- Tightens the cable grip at the rear of a plug; turned by hand and with a spanner.
- Datum: the shoulder at the end of the plug's grip, 44.4 mm across, heights toward the cable.
- From the shoulder a neck rises 18.5 mm, with an outside thread of 36 mm and 2 mm pitch.
- In the neck stands a ring of eight flexible fingers. Their tips lie at height 30.5 mm and have a bevel at 35° to the axis. The nut must press them inward.
- On the thinnest cable the tips are 19.2 mm across outside. Over the thickest they first spread until they measure about 24 mm.
- Cable: 11.2 to 14.4 mm thick, pulled with 96 N. Its rubber sheath creeps, so some travel must remain for retightening.
- 20,000 pieces a year.
- The plug lies outdoors at −25 to +40 °C and gets dropped.

The nut has to turn a few millimetres of screwing into a firm squeeze over the whole range of cables. A cone at 35°, matching the fingers' bevel, does this.

- **Travel:** on the thinnest cable 2.5 mm remain before the shoulder. They close the fingers by another 2.5 x tan 35° = 1.75 mm on the radius.
- **Cone:** its mouth is 25.2 mm wide, so it catches tips spread to 24 mm. It ends in a 15.5 mm hole that passes a 14.4 mm cable.
- **Thread:** the thickest cable holds the nut 1.6 / tan 35° = 2.3 mm further out. About 12 mm of thread, six turns, still engage.
- **Outside:** 43 mm across, close to the grip's 44.4 mm, with six shallow flats. Beyond the thread it tapers to the cable.
- **Spanner:** the flats take a 41 mm spanner. They are 41 mm across at the open end, with 0.5° of draft, so they are 0.9 to 1 mm deep along the thread and leave over 2 mm of wall. Flats that lean in 3° from the full 43 mm would be at most 0.6 mm deep, fade out toward the shoulder and stay just over 41 mm across, so the spanner would hardly get onto them.

It is injection moulded in PA6, which takes drops and repeated tightening, on a core that unscrews from the thread. A groove 6 mm deep round the cone keeps that end from becoming a thick lump that would sink.

CAD program (OpenSCAD, mm):

```openscad
// Gland nut. It stands on the thinnest cable, with its travel left to take up.
// z = 0 is its open end, 2.5 above the grip's shoulder, and z runs toward the cable.
// grip_end, collet_z (the foot of the ring of fingers) and nut_z count from the plug's front end.

$fn = 96;
eps = 0.01;

grip_end = 96;
nut_d = 43;
nut_l = 32.5;
nut_tip_d = 32;
nut_travel = 2.5;
neck_d = 36;
neck_l = 18.5;
nut_relief = 1.5;
cone_angle = 35;
collet_z = 106;
collet_l = 20.5;
jaw_r = 9.6;
cable_hole = 15.5;

tip_fillet = 3;
hex_r = 20.5;  // to a flat, for a 41 mm spanner
hex_taper = 0.5;

nut_z = grip_end + nut_travel;

function cone(r) = [r, collet_z + collet_l - nut_z + (jaw_r - r) / tan(cone_angle)];
mouth_r = jaw_r + 3;
mouth_z = cone(mouth_r)[1];

// The rounded tip, tangent to the flank and to the top face
flank_a = atan2(nut_d / 2 - 0.3 - nut_tip_d / 2, nut_l - neck_l);
tip_r = nut_tip_d / 2 - tip_fillet * (1 - sin(flank_a)) / cos(flank_a);
tip_steps = 16;
tip_arc = [
    for (i = [0 : tip_steps])
        let (a = flank_a + (90 - flank_a) * i / tip_steps)
            [tip_r + tip_fillet * cos(a), nut_l - tip_fillet + tip_fillet * sin(a)]
];

// A solid of revolution about z, from [radius, z] corners.
module revolved(profile) {
    rotate_extrude()
        polygon(profile);
}

module nut_body() {
    intersection() {
        revolved(concat(
            [[0, 0], [nut_d / 2, 0], [nut_d / 2 - 0.3, neck_l]],
            tip_arc,
            [[0, nut_l]]
        ));
        cylinder(
            h = nut_l,
            r1 = hex_r / cos(30),
            r2 = (hex_r - nut_l * tan(hex_taper)) / cos(30),
            $fn = 6
        );
    }
}

difference() {
    nut_body();
    // The thread with its relief, and the cone that closes the collet
    revolved([
        [0, -eps],
        [neck_d / 2 + 0.4, -eps],
        [neck_d / 2 + 0.4, 0],
        [neck_d / 2 + 0.3, nut_relief - 0.3],
        [neck_d / 2, nut_relief],
        [neck_d / 2, neck_l + 0.5],
        [mouth_r + 2.2, nut_l - 2.8],
        [mouth_r + 1, nut_l - 2.8],
        [mouth_r + 0.8, mouth_z],
        [mouth_r, mouth_z],
        cone(cable_hole / 2),
        [cable_hole / 2, nut_l + eps],
        [0, nut_l + eps]
    ]);
}
```
